- Job: the hard outside of a robot's fingertip. It slides over a core that turns on the end joint, and carries a rubber grip pad.
- Datum: end joint axis, y toward the gripping side, z to the tip; mm.
- Core, lower part: 11.7 wide, y −3.1 to 6, up to a shoulder at z 10.5.
- Core, upper part: 9.2 wide, y −2 to 6, up to z 19. An M1.6 thread enters its back at z 15.
- The link before ends at z 6.8. The finger ends at z 33.
- The pad covers the gripping side from z 10 and wraps the tip's end.
- Load: up to 90 N on the pad at z 21, toward the back; knocks from every side.
- Must come off for repair. 800 a year, indoors.

A fingertip that is knocked about wants metal, and at 800 a year milled 6061-T6 needs no die.

The shell is a thimble. Its socket is 11.8 mm wide and takes the core's lower part with 0.05 mm a side; beside the upper part 1.3 mm stays free. A knock from the side is thus held by the lowest 2.7 mm of the socket and by the screw. A step in the socket lands on the core's shoulder, so a blow on the tip goes straight into the core. An M1.6 screw holds the shell on. It draws the socket's back wall onto the core, so 0.1 mm stays free in front, and the 90 N pulls on the screw. The shell levers on the core's back at z 10.5: 90 × 10.5 / 4.5 = 210 N, or 165 MPa in the thread's 1.27 mm². A stainless screw of class 70 yields at 450 MPa, so one screw is enough. It goes in from the back, with its head sunk in a 5.6 mm recess.

The gripping side is cut back to a flat with two slopes, on which the pad is bonded; 1.1 to 1.5 mm of metal stays between pad and socket. At the end the cut reaches further back, so the rubber wraps the tip. The lower edge stands at z 7.8, 1 mm clear of the link before.

The model, in build123d:

```python
"""Tip shell."""

import math
from bisect import bisect
from collections import namedtuple
from functools import cache
from itertools import accumulate
from build123d import *

Hole = namedtuple("Hole", "kind at way d depth pitch corner", defaults=(0, None))  # pitch: of a fine thread; corner: of a hexagon
Joint = namedtuple("Joint", "gap cheek cheek_r ear face floor room")
PALMAR = (0, 1, 0)
PITCH = {1.6: 0.35, 2: 0.4, 2.5: 0.45, 3: 0.5}  # ISO 261, coarse
CLEAR = {1.6: 1.8, 2: 2.2, 2.5: 2.7, 3: 3.4}  # ISO 273 clearance holes
FAR = 60  # a cut that goes right through
PLAY = 0.1  # between the core and its socket
LEAD_IN = 0.3  # chamfer at the mouth of each seat
TIP_LENGTH = 33
KNUCKLE = Joint(gap=4.1, cheek=7.1, cheek_r=4.15, ear=7.2, face=9.2, floor=4.35, room=8.9)
MIDDLE = KNUCKLE._replace(room=8.1)
END = MIDDLE._replace(gap=2.85, cheek=5.85, ear=5.95, face=7.5)
LARGE_R = 2.4
BACK_FULLNESS = 2.3
TIP_EDGE = 7.8
TIP_ROWS = [(TIP_EDGE, 8.3, -6.4, -1.2, 3.4, 9.2), (15, 8.2, -6.3, -0.8, 4, 10), (21, 7.9, -5.7, -0.2, 4.2, 10), (25, 7.6, -5, 0.2, 4.2, 9.7)]
TIP_CORNER, TIP_APEX = 3.8, 2.8
CORE_BACK = -3.1
CORE_STEP = -2
CORE_FRONT = 6
CORE_SHOULDER = 10.5
TIP_HOLLOW = 27.3  # the end of the shell's socket
TIP_SCREW_Z, TIP_SEAT, TIP_RECESS, TIP_CHAMFER = 15, -2.9, 5.6, (-6.4, 6.8)
TIP_PAD_SEAT, TIP_PAD_Z, TIP_PAD_CAP = [(4.7, 7.6), (10, 1.7)], 10, (3.2, 28.5)  # the seat's right half, and where it begins; y and z from which the pad wraps the tip's end


def spot(axis, along, a, b):
    return Vector({"X": (along, a, b), "Y": (a, along, b), "Z": (a, b, along)}[axis])


def outline(axis, along, corners):
    """A closed sketch across an axis, from corners (a, b) or (a, b, radius)."""
    points, ends, edges = [spot(axis, along, *c[:2]) for c in corners], [], []
    for k, (corner, p) in enumerate(zip(corners, points)):
        back, on = (points[k - 1] - p).normalized(), (points[(k + 1) % len(points)] - p).normalized()
        r, half = corner[2] if len(corner) > 2 else 0, math.radians(back.get_angle(on)) / 2
        reach = r / math.tan(half)
        ends.append((p + back * reach, p + (back + on).normalized() * (r / math.sin(half) - r) if r else None, p + on * reach))
    for k, (start, middle, end) in enumerate(ends):
        if (start - ends[k - 1][2]).length > 1e-6:
            edges.append(Edge.make_line(ends[k - 1][2], start))
        if middle is not None:
            edges.append(Edge.make_three_point_arc(start, middle, end))
    return Face(Wire(edges))


def oblong(a0, a1, b0, b1, r=0):
    return [(a0, b0, r), (a1, b0, r), (a1, b1, r), (a0, b1, r)]


def mirrored(half):
    return [*half, *((-c[0], *c[1:]) for c in reversed(half))]


def hexagon(across, r=0, a=0, b=0):
    corner = across / math.sqrt(3)
    return [(a + corner * math.cos(k * math.pi / 3), b + corner * math.sin(k * math.pi / 3), r) for k in range(6)]


def prism(axis, start, end, corners):
    return Solid.extrude(outline(axis, start, corners), spot(axis, end - start, 0, 0))


def pad(axis, start, end, corners, mode=Mode.ADD):
    extrude(outline(axis, start, corners), abs(end - start), dir=spot(axis, math.copysign(1, end - start), 0, 0), mode=mode)


def pocket(axis, start, end, corners):
    pad(axis, start, end, corners, Mode.SUBTRACT)


def hole_profile(hole):
    """(radius, depth) down a hole. Tapped and reamed holes have their pilot and its point below them."""
    r, point = hole.d / 2, math.tan(math.radians(31))
    if hole.kind == "sink":
        return [(r, -hole.depth), (r, 0), (r - (deep := 2 * LEAD_IN if hole.depth < 0.1 else r - 0.5), deep), (0, deep)]
    if hole.kind == "tap":
        pitch = hole.pitch or PITCH[hole.d]
        core, deep = r - pitch / 2, hole.depth + 2 * pitch
        return [(r, 0), (r, hole.depth), (core, hole.depth), (core, deep), (0, deep + core * point)]
    if hole.kind == "dowel":
        return [(r, 0), (r, hole.depth), (r - 0.1, hole.depth), (r - 0.1, hole.depth + 0.6), (0, hole.depth + 0.6 + (r - 0.1) * point)]
    return [(r, 0), (r, hole.depth), (0, hole.depth + (r * point if hole.kind == "drill" else 0))]


def drill(holes):
    """Kinds: drill, flat (flat-bottomed), sink (90 degrees), tap, nut (tapped through), ream (through), dowel (reamed, blind), seat (reamed in a deeper hole), bore, hex (broached)."""
    for hole in holes:
        profile = hole_profile(hole)
        cutter = prism("Z", 0, hole.depth, hexagon(hole.d)) if hole.kind == "hex" else Solid.revolve(outline("Y", 0, [(0, profile[0][1]), *profile]), 360, Axis.Z)
        add(Plane(hole.at, x_dir=hole.corner, z_dir=hole.way) * cutter, mode=Mode.SUBTRACT)


def even(rows, count):
    """Rows at even steps, on curves that pass through the given ones and never overshoot them."""
    steps = [math.hypot(b[0] - a[0], max(abs(v - u) for u, v in zip(a[1:], b[1:]))) for a, b in zip(rows, rows[1:])]
    rates = [[(v - u) / h for u, v in zip(a, b)] for a, b, h in zip(rows, rows[1:], steps)]
    slopes = [rates[0], *([2 * p * q / (p + q) if p * q > 0 else 0 for p, q in zip(a, b)] for a, b in zip(rates, rates[1:])), rates[-1]]
    out = []
    for i in range(count):
        s, k = i * sum(steps) / (count - 1), 0
        while k < len(steps) - 1 and s > steps[k]:
            s, k = s - steps[k], k + 1
        t, h = s / steps[k], steps[k]
        out.append([(1 + 2 * t) * (1 - t) ** 2 * a + t * (1 - t) ** 2 * h * p + t * t * (3 - 2 * t) * b + t * t * (t - 1) * h * q
                    for a, b, p, q in zip(rows[k], rows[k + 1], slopes[k], slopes[k + 1])])
    return out


def full(value, fullness):
    return math.copysign(abs(value) ** (2 / fullness), value)


def spread(fine, count):
    """Points at even distances along a fine polyline."""
    run = [0, *accumulate(math.dist(a, b) for a, b in zip(fine, fine[1:]))]
    spots = [(bisect(run, s := run[-1] * k / count) - 1, s) for k in range(count)]
    return [Vector(*(u + (v - u) * (s - run[i]) / (run[i + 1] - run[i]) for u, v in zip(fine[i], fine[i + 1]))) for i, s in spots] + [Vector(*fine[-1])]


def digit_section(z, half, back, side0, side1, front, corner):
    """A rounded back, flat sides, and a flat gripping face with round corners."""
    arch = spread([(half * full(math.cos(t), BACK_FULLNESS), side0 + (back - side0) * full(math.sin(t), BACK_FULLNESS), z)
                   for t in (k * math.pi / 120 for k in range(1, 120))], 10)
    arch[0], arch[-1] = Vector(half, side0, z), Vector(-half, side0, z)
    step = (arch[1] - arch[0]).length
    edges = [Edge.make_spline(arch, [Vector(0, -step, 0), Vector(0, step, 0)], parameters=list(range(11)), scale=False)]
    turns = [[Vector(s * half, side1, z), Vector(s * half, side1 + 0.55 * (front - side1), z), Vector(s * (half - 0.45 * corner), front, z), Vector(s * (half - corner), front, z)] for s in (-1, 1)]
    return Wire([*edges, Edge.make_line(arch[-1], turns[0][0]), Edge.make_bezier(*turns[0]), Edge.make_line(turns[0][-1], turns[1][-1]),
                 Edge.make_bezier(*turns[1][::-1]), Edge.make_line(turns[1][0], arch[0])])


def digit(rows, corner, top=None, apex=0, inset=0):
    """A finger's or thumb's skin through its rows; with top it closes in a dome, which peaks at y = apex."""
    rows = [(z, half - inset, back + inset, side0, side1, front - inset, corner) for z, half, back, side0, side1, front in rows]
    if top:
        z, half, *ys, corner = rows[-1]
        rows += [(z + (top - inset - z) * (1 - f ** 2.4) ** (1 / 2.4), half * f, *(apex + (y - apex) * f for y in ys), corner * f) for f in (0.95, 0.87, 0.75, 0.6, 0.45, 0.3, 0.15)]
    return Solid.make_loft([digit_section(*row) for row in even(rows, 26 if top else 16)])


TIP_SHELL_HOLES = [Hole("flat", (0, TIP_SEAT - 3.5, TIP_SCREW_Z), PALMAR, TIP_RECESS, 3.5), Hole("drill", (0, TIP_SEAT, TIP_SCREW_Z), PALMAR, CLEAR[1.6], 1),
                   Hole("sink", (0, TIP_CHAMFER[0], TIP_SCREW_Z), PALMAR, TIP_CHAMFER[1], 0.5)]


@cache
def tip_skin():
    return digit(TIP_ROWS, TIP_CORNER, TIP_LENGTH, TIP_APEX)


def tip_pad_room(start=TIP_PAD_Z):
    """In front of the pad's seat, and over the tip's end."""
    y, z = TIP_PAD_CAP
    return prism("Z", start, FAR, mirrored([*TIP_PAD_SEAT, (FAR, TIP_PAD_SEAT[-1][1]), (FAR, FAR)])) + prism("Z", z, FAR, oblong(-FAR, FAR, y, FAR))


holes = TIP_SHELL_HOLES

half = END.cheek + PLAY / 2
with BuildPart() as shell:
    add(tip_skin())
    add(tip_pad_room(), mode=Mode.SUBTRACT)
    pocket("Z", 0, CORE_SHOULDER, oblong(-half, half, CORE_BACK - PLAY, CORE_FRONT + PLAY, LARGE_R))  # it sits on the core's shoulder
    pocket("Z", 0, TIP_HOLLOW, oblong(-half, half, CORE_STEP, CORE_FRONT + PLAY, LARGE_R))
    drill(holes)

result = shell.part
```
